- Keeps a gantry's carriage on its rail if a roller fails, and never touches the rail otherwise.
- Lies against the end of a roller block that is 50 mm wide and 210 mm high, with M8 threads on its centre line 40 and 130 mm above the carriage.
- The rail's top is 132.5 mm above the carriage; its edge is 31 mm inboard of the block's centre line. The rail's seat begins 45 mm further in.
- Catches up to 7 kN.
- On two of the four corners a switch plate, 50 mm tall and 12.7 mm thick, must be carried, flush with the block's inboard edge. Its middle is 235 or 290 mm above the carriage.
- 160 a year; one pattern for all corners is wanted.

A flat profile does both jobs, so the hook is cut from 12.7 mm S235 plate and drilled with two 9 mm holes.

The finger starts 135.5 mm up, which leaves 3 mm of air over the rail. It reaches 65 mm in from the centre line, so it covers 34 mm of rail and stays 11 mm clear of the seat. It deepens from 25 mm at the tip to 45 mm at the root. With 7 kN at the very tip the root sees 7,000 × 40 / (12.7 × 45²/6) = 65 MPa.

Above the finger a flag narrows to 25 mm and rises to 317 mm, high enough for the switch plate in either position. The two corners without a switch carry the flag idle; that costs less than a second pattern. Being flat, the plate serves both hands when turned over.

CAD program (build123d, mm):

```python
"""Catch hook, drawn lying flat: x from the block's centre line, inboard negative, and y up from the carriage.
Its finger passes 3 mm over the rail, and on two of the four corners its flag carries a switch plate."""

import math
from typing import NamedTuple
from build123d import *

T13 = 12.7
CLEAR = {3: 3.4, 4: 4.5, 5: 5.5, 6: 6.6, 8: 9, 10: 11, 12: 13.5, 16: 18, 20: 22}
TOP = 4300
COLUMN = 260
BEAM_Z = TOP - COLUMN
PAD_T = 17.5
RAIL_T = 20
RAIL_TOP = BEAM_Z - PAD_T
SLOW_Z = 290
CARRIAGE_Z = 3890
BLOCK_T = 50
BLOCK_H = 210
RAIL_MID = RAIL_TOP - RAIL_T / 2 - CARRIAGE_Z
LUG = 50


def above(points, z, frame=Pos()):
    """Places on a face that looks up."""
    return [frame * Pos(x, y, z) for x, y in points]


class Bore(NamedTuple):
    """A hole that enters at a place and runs against its z."""
    at: Location
    kind: str  # drill, flat, cone, ream or tap
    d: float
    depth: float
    pitch: float = 0

    @property
    def drilled(self):
        """Diameter and full depth of the drill that makes it."""
        if self.kind == "tap":
            return round(self.d - self.pitch + 0.001, 1), self.depth + 2 * self.pitch
        if self.kind == "cone":
            return CLEAR[int(self.d / 2.24)], self.depth
        return self.d - (0.2 if self.d <= 13 else 0.5) * (self.kind == "ream"), self.depth


def drilled(d, depth, places):
    return [Bore(at, "drill", d, depth) for at in places]


def passing(size, thickness, places):
    return drilled(CLEAR[size], thickness + 1, places)


def hole_solid(hole):
    d, depth = hole.drilled
    tip = 0 if hole.kind == "flat" else d / 2 / math.tan(math.radians(59))
    steps = [(hole.d / 2, -hole.depth), (d / 2, -hole.depth)] if d != hole.d else []
    if hole.kind == "cone":
        steps = [(d / 2, (d - hole.d) / 2)]
    outline = [(0, 0), (hole.d / 2, 0), *steps, (d / 2, -depth), (0, -depth - tip)]
    return Solid.revolve(Face(Wire.make_polygon([(r, 0, z) for r, z in outline])), 360, Axis.Z).moved(hole.at)


def drill(holes):
    """Cuts the holes from the part that is being built."""
    for kinds in (("flat",), ("drill", "cone", "ream", "tap")):
        if tools := [hole_solid(h) for h in holes if h.kind in kinds]:
            add(tools, mode=Mode.SUBTRACT)


def outline(points, plane=Plane.XY):
    """A face through points; a third number rounds that corner."""
    with BuildSketch() as sketch:
        with BuildLine():
            Polyline(*[p[:2] for p in points], close=True)
        make_face()
        for p in points:
            if len(p) > 2:
                fillet(sketch.vertices().sort_by_distance((*p[:2], 0))[0], p[2])
    face = sketch.sketch.face()
    return plane * (face if face.normal_at().Z > 0 else -face)


HOOK_Z = (40, 130)
HOOK_HOLES = passing(8, T13, above([(0, z) for z in HOOK_Z], T13))

half, finger, flag = BLOCK_T / 2, RAIL_MID + RAIL_T / 2 + 3, SLOW_Z + LUG / 2 + 2
with BuildPart() as part:
    extrude(outline([(-half, 15, 5), (half, 15, 5), (half, BLOCK_H, 30), (0, flag, 5), (-half, flag, 5), (-half, finger + 45, 8),
                     (-half - 40, finger + 25, 5), (-half - 40, finger, 3), (-half, finger, 3)]), T13)
    drill(HOOK_HOLES)

result = part.part
```
